- Short shaft in a robot's forearm that takes a servo motor's torque through a coupling and passes it to a toothed belt.
- Datum: the rear face of the first bearing; positive is forward, away from the motor.
- Bearings, both 20 mm bore: a double-row one from 0 to 20.6 mm and a single-row one from 50.6 to 62.6 mm, with a loose spacer between them. Their inner rings must be clamped together.
- Pulley: 28 mm bore with a taper bush, from −35 to −6 mm.
- Coupling: clamp hub, 15 mm bore, from −95 to −74 mm.
- A retaining plate with a 41 mm hole lies round the shaft from −3 to 0 mm.
- Torque 18 N m at the peak; belt pull 620 N.
- 300 a year.

Everything goes on from one end or the other, so the diameters step down both ways from a 32 mm collar. The pulley stops against the collar's rear. In front of it a 26 mm step gives the first bearing's inner ring its shoulder, and the collar turns freely in the plate's 41 mm hole.

The shaft ends 0.5 mm inside the second bearing. An M8 screw with a large washer in the end thread therefore presses on the ring, not on the shaft, and clamps both rings and the spacer.

The belt pulls 31 mm behind the first bearing's middle. That loads the bearings with 1,030 and 410 N and bends the 20 mm seat with 620 × 31 / 785 = 24 MPa. The 15 mm coupling end twists with 18,000 / 663 = 27 MPa.

I turn it from 42CrMo4, whose strength suits clamped hubs, and grind the bearing seat.

The model, in CadQuery:

```python
"""A4 pulley shaft. z runs forward; the brief's datum, the first bearing's rear face, lies at z = -44."""

import math
import cadquery as cq

LEAD_IN = 0.5
PITCH = {8: 1.25}
K5 = 0.012
BEARING = {"6004": (20, 42, 12), "3204": (20, 47, 20.6)}
SMALL_NEEDLE = (15, 21, 12)
PULLEY_FLANGE = 2
BELT_W = 25
PULLEY_W = BELT_W + 2 * PULLEY_FLANGE
COUPLING_L = 67
ARM_BACK = -170
BULKHEAD = (-44, -26)
PLATE_T = 20
BELT_PLANE = {"A4": -79}
COUPLING_X = ARM_BACK - PLATE_T + 5
SHAFT_BACK = -137
TAIL_SPACER = 30
TAIL_BEARING = BULKHEAD[0] + BEARING["3204"][2] + TAIL_SPACER
TAIL_END = TAIL_BEARING + BEARING["6004"][2]


def spun(profile):
    """A profile of (radius, z), revolved about the z axis."""
    return cq.Workplane("XZ").polyline(profile).close().revolve(360, (0, 0, 0), (0, 1, 0))


needle_r, needle_end = SMALL_NEEDLE[0] / 2, COUPLING_X + COUPLING_L
pulley_r, pulley_end = 28 / 2, BELT_PLANE["A4"] + PULLEY_W
collar_r, collar_end = 32 / 2, BULKHEAD[0] - 2
shoulder_r, shoulder_end = 26 / 2, BULKHEAD[0]
tail_r, tail_end = (20 + K5) / 2, TAIL_END - 0.5

shaft = spun([
    (0, SHAFT_BACK),
    (needle_r - LEAD_IN, SHAFT_BACK),
    (needle_r, SHAFT_BACK + LEAD_IN),
    (needle_r, needle_end),
    (pulley_r - LEAD_IN, needle_end),
    (pulley_r, needle_end + LEAD_IN),
    (pulley_r, pulley_end),
    (collar_r - LEAD_IN, pulley_end),
    (collar_r, pulley_end + LEAD_IN),
    (collar_r, collar_end - LEAD_IN),
    (collar_r - LEAD_IN, collar_end),
    (shoulder_r, collar_end),
    (shoulder_r, shoulder_end - LEAD_IN),
    (shoulder_r - LEAD_IN, shoulder_end),
    (tail_r, shoulder_end),
    (tail_r, tail_end - LEAD_IN),
    (tail_r - LEAD_IN, tail_end),
    (0, tail_end),
])

# end thread
d, depth = 8, 20
r = d / 2
core, floor = r - PITCH[d] / 2, -depth - 2 * PITCH[d]
end_thread = spun([
    (0, 1),
    (r, 1),
    (r, -depth),
    (core, -depth),
    (core, floor),
    (0, floor - core * math.tan(math.radians(20))),
]).translate((0, 0, tail_end))

result = shaft.cut(end_thread)
```
